- The hand crank's body on a vacuum gate valve: about 28 turns open or shut the gate.
- Datum: the valve's outer face; distances run outward along the crank's axis.
- Fixed housing neck: Ø48 mm, up to 108 mm. A key moves in a slot in its side, between 40 and 84 mm. A switch sticks out of the neck and takes the space up to 47.5 mm.
- Nut to be driven: Ø14.98 mm, ending at 125 mm, with a flat 6.5 mm from the axis between 113 and 125 mm.
- The threaded stem inside the nut comes out to 140.5 mm with the gate open.
- Crank pin: Ø11 mm grip, thread M6 × 11 mm, on a radius of 27 mm.
- Load: about 1 N m by hand; allow 2 N m.
- Room air, bare hands.
- One per system, 20 a year.

One turned piece serves as crank, guard and cap. It is 6061 bar, anodised black, with its threads and its Ø15 mm bore masked: a film of 10 to 25 µm would close the bore by 0.01 to 0.025 mm, and it has only 0.02 mm of play on the nut.

- **Skirt over the neck.** It starts at 50 mm, 2.5 mm clear of the switch, and covers most of the slot in which the key moves. Its Ø49 mm bore leaves 0.5 mm all round the neck.
- **Seat on the nut.** A Ø15 mm bore takes the nut's last 16 mm. An M6 set screw at 119 mm bears on the flat and carries the torque.
- **Blind Ø10 mm bore to 142 mm.** The stem's tip stops 1.5 mm short of its end, so the moving thread never comes out toward the hand.
- **Outside Ø68 mm.** The pin's grip reaches a radius of 32.5 mm and so stays within the drum.
- **M6 hole 15 mm deep** for the pin's 11 mm thread.

The drum ends at 147 mm. A shallow recess in its face and a fine groove round it complete the shape.

The model, in build123d:

```python
"""Crank drum."""

from build123d import *

CRANK_NECK_D, CRANK_NECK_H, CRANK_H, CRANK_D, CRANK_PIN_R = 48, 108, 147, 68, 27
CRANK_BEARING = (15, 35, 15.9)
CRANK_NUT_TOP = 125
CRANK_DISH_R = 20  # a shallow recess in the drum's end
CENTRE = ((0, 0),)
CUT = Mode.SUBTRACT


def sketch_plane(axis, level):
    """The sketch's coordinates are (y, z) along "x", (x, z) along "y" and (x, y) along "z"; axis may be a plane."""
    if isinstance(axis, Plane):
        return axis.offset(level), axis.z_dir
    return {"x": (Plane.YZ.offset(level), (1, 0, 0)), "y": (Plane.XZ.offset(-level), (0, 1, 0)), "z": (Plane.XY.offset(level), (0, 0, 1))}[axis]


def boss(d, start, end, at=CENTRE, axis="z", mode=Mode.ADD, bore=0):
    plane, way = sketch_plane(axis, start)
    with BuildSketch(plane) as sketch:
        with Locations(*at):
            Circle(d / 2)
            if bore:
                Circle(bore / 2, mode=CUT)
    extrude(sketch.sketch, amount=end - start, dir=way, mode=mode)


def holes(d, start, end, at=CENTRE, axis="z"):
    boss(d, start, end, at, axis, CUT)


def turned(profile, mode=Mode.ADD, at=Location()):
    """A profile of (radius, z), revolved about the z axis of at."""
    frame = Plane(at)
    with BuildSketch(Plane(frame.origin, frame.x_dir, -frame.y_dir)) as sketch:
        Polygon(*profile, align=None)
    revolve(sketch.sketch, Axis(frame.origin, frame.z_dir), mode=mode)


def lead_in(d, z, way=1, size=0.5):
    """A chamfer at the mouth of a bore that opens along way."""
    turned([(0, z), (d / 2 + size, z), (d / 2, z - way * size), (0, z - way * size)], CUT)


with BuildPart() as piece:
    r = CRANK_D / 2
    turned([(0, 50), (26, 50), (r, 62), (r, CRANK_H - 2), (r - 2, CRANK_H), (CRANK_DISH_R, CRANK_H), (CRANK_DISH_R, CRANK_H - 0.6), (0, CRANK_H - 0.6)])
    boss(CRANK_D, CRANK_H - 16, CRANK_H - 14.5, mode=CUT, bore=CRANK_D - 1.6)
    holes(CRANK_NECK_D + 1, 50, CRANK_NECK_H + 1)
    holes(CRANK_BEARING[0], 50, CRANK_NUT_TOP)
    lead_in(CRANK_BEARING[0], CRANK_NECK_H + 1, -1)
    holes(10, 50, CRANK_H - 5)
    holes(6, 0, r, [(0, CRANK_NUT_TOP - 6)], "x")
    holes(6, CRANK_H - 15, CRANK_H, [(-CRANK_PIN_R, 0)])

result = piece.part
```
